On top of a driverless truck's mast, this cover shields a laser scanner's base, network parts and plugs from dust and view. Datum: top of the steel floor under it; x rearward from the floor's front edge.
- Floor: 450 mm wide, front corners of 55 mm radius; an upright wall closes the rear from x 205
- Scanner: axis at x 72 in the middle. Its base is 94 mm wide up to z 72, and its 72 mm neck rises through the cover to a head 74 mm wide
- Four M6 standoffs end at z 80, on a 108 mm circle round the scanner, at 45°; tubes above them carry a roof
- Camera: M12 stem, front middle, z 50
- Radio: M12 stem, near side, x 153, z 49
- Must lift off for service, and let radio through
- 150 a year

Radio has to pass and 150 a year won't pay for a mould, so I form the cover from ABS sheet over a simple tool. The tool shapes the inside, which is the side that must fit.

Vacuum forming asks for 3° of draft on the walls, a 12 mm radius round the top and no undercuts. The 55 mm corners follow the floor. The wall is 2.5 mm. The rear is cut open at x 200, 5 mm before the upright.

The roof's inside lies at z 80, on the four standoffs, and the tubes clamp it there through 6.6 mm holes. The lower rim ends 0.5 mm above the floor, so the standoffs carry the cover and not its edge. An 80 mm hole leaves 4 mm round the scanner's neck and 3 mm round its head, so the cover lifts straight up once the roof is gone, and camera and radio are unplugged under it. Camera and radio sit in 12.3 mm holes, drilled square to the sloping walls.

The model, in build123d:

```python
"""Head shell, in the truck's frame: the floor's top is at z = 2045, its front edge at x = -255, and the near side at -y."""

import math
from collections import namedtuple
from functools import cache
from build123d import *

def sin(degrees):
    return math.sin(math.radians(degrees))


def cos(degrees):
    return math.cos(math.radians(degrees))


def tan(degrees):
    return math.tan(math.radians(degrees))


def circle_of(diameter, count, start=0):
    """Points evenly spaced on a bolt circle."""
    return [(diameter / 2 * cos(start + 360 * k / count), diameter / 2 * sin(start + 360 * k / count)) for k in range(count)]


REAR = (1, 0, 0)
NEAR = (0, -1, 0)
CLEAR = {3: 3.4, 4: 4.5, 5: 5.5, 6: 6.6, 8: 9, 10: 11, 12: 13.5, 14: 15.5, 16: 17.5, 20: 22}
HEAD_X, HEAD_REAR, HEAD_HALF, HEAD_Z, HEAD_INSIDE, HEAD_WALL = -255, -55, 225, 2045, 80, 2.5
HEAD_CORNER = 55
HEAD_EDGE = 12
HEAD_DRAFT = 3
RIM_GAP = 0.5
HEAD_TOP = HEAD_Z + HEAD_INSIDE + HEAD_WALL
NAV_X = -183
NAV_HOLE = 80
GUARD_POSTS = circle_of(108, 4, 45)
CAMERA_Z, RADIO_X, RADIO_Z = 2095, -102, 2094
Bore = namedtuple("Bore", "at along d depth tap tap_depth pitch sink ream", defaults=(0, 0, 0, 0, 0))


def half_section(points):
    """The face through (diameter, z) points that is revolved about Z."""
    with BuildSketch(Plane.XZ) as face:
        with BuildLine():
            Polyline(*[(d / 2, z) for d, z in points], close=True)
        make_face()
    return face.sketch


def drill(holes):
    for hole in holes:
        tip = hole.d / 2 / tan(59)
        wide, length = hole.tap or hole.ream or hole.d, hole.tap_depth or hole.depth
        mouth = [(hole.sink, -1), (hole.sink, 0), (wide, (hole.sink - wide) / 2)] if hole.sink else [(wide, -1)]
        foot = [(hole.d, length), (hole.d, hole.depth)] if hole.tap else []
        cutter = Solid.revolve(half_section([(0, -1), *mouth, (wide, length), *foot, (0, hole.depth + tip)]).face(), 360, Axis.Z)
        add(Plane(hole.at, z_dir=hole.along) * cutter, mode=Mode.SUBTRACT)


def rounds(d, z0, z1, points=((0, 0),), mode=Mode.ADD):
    with Locations(*[(u, v, (z0 + z1) / 2) for u, v in points]):
        Cylinder(d / 2, abs(z1 - z0), mode=mode)


def span(u0, u1, v0, v1, radius=0, mode=Mode.ADD):
    with Locations(((u0 + u1) / 2, (v0 + v1) / 2)):
        RectangleRounded(u1 - u0, v1 - v0, radius, mode=mode) if radius else Rectangle(u1 - u0, v1 - v0, mode=mode)


def through(plane, points, size, depth):
    return [Bore(tuple(plane.from_local_coords(p)), tuple(-plane.z_dir), CLEAR[size], depth) for p in points]


def head_plan(inset, rear):
    with BuildSketch() as plan:
        span(HEAD_X + inset, rear, inset - HEAD_HALF, HEAD_HALF - inset)
        fillet(plan.vertices().group_by(Axis.X)[0], HEAD_CORNER - inset)
    return plan.sketch


def head_form(inset, rear, low):
    """The head's shell as a solid, inset from its outer skin. Its inside is the forming tool."""
    top = HEAD_TOP - inset
    with BuildPart() as form:
        extrude(Pos(0, 0, low) * head_plan(inset / cos(HEAD_DRAFT) + (low - HEAD_Z) * tan(HEAD_DRAFT), rear), top - low, taper=HEAD_DRAFT)
        fillet(form.edges().group_by(Axis.Z)[-1].filter_by(lambda e: e.center().X < HEAD_REAR), HEAD_EDGE - inset)
    return form.part


CAMERA_SEAT = Plane((HEAD_X + (CAMERA_Z - HEAD_Z) * tan(HEAD_DRAFT), 0, CAMERA_Z), x_dir=NEAR, z_dir=(-cos(HEAD_DRAFT), 0, sin(HEAD_DRAFT)))
RADIO_SEAT = Plane((RADIO_X, (RADIO_Z - HEAD_Z) * tan(HEAD_DRAFT) - HEAD_HALF, RADIO_Z), x_dir=REAR, z_dir=(0, -cos(HEAD_DRAFT), sin(HEAD_DRAFT)))
SHELL_HOLES = [*[Bore(tuple(seat.origin), tuple(-seat.z_dir), 12.3, 5) for seat in (CAMERA_SEAT, RADIO_SEAT)], *through(Plane((NAV_X, 0, HEAD_TOP)), GUARD_POSTS, 6, 5)]


@cache
def make_head_shell():
    with BuildPart() as shell:
        add(head_form(0, HEAD_REAR + 30, HEAD_Z + RIM_GAP))
        add(head_form(HEAD_WALL, HEAD_REAR + 40, HEAD_Z - 5), mode=Mode.SUBTRACT)
        split(bisect_by=Plane.YZ.offset(HEAD_REAR), keep=Keep.BOTTOM)
        rounds(NAV_HOLE, HEAD_Z, HEAD_TOP + 1, [(NAV_X, 0)], Mode.SUBTRACT)
        drill(SHELL_HOLES)
    return shell.part


result = make_head_shell()
```
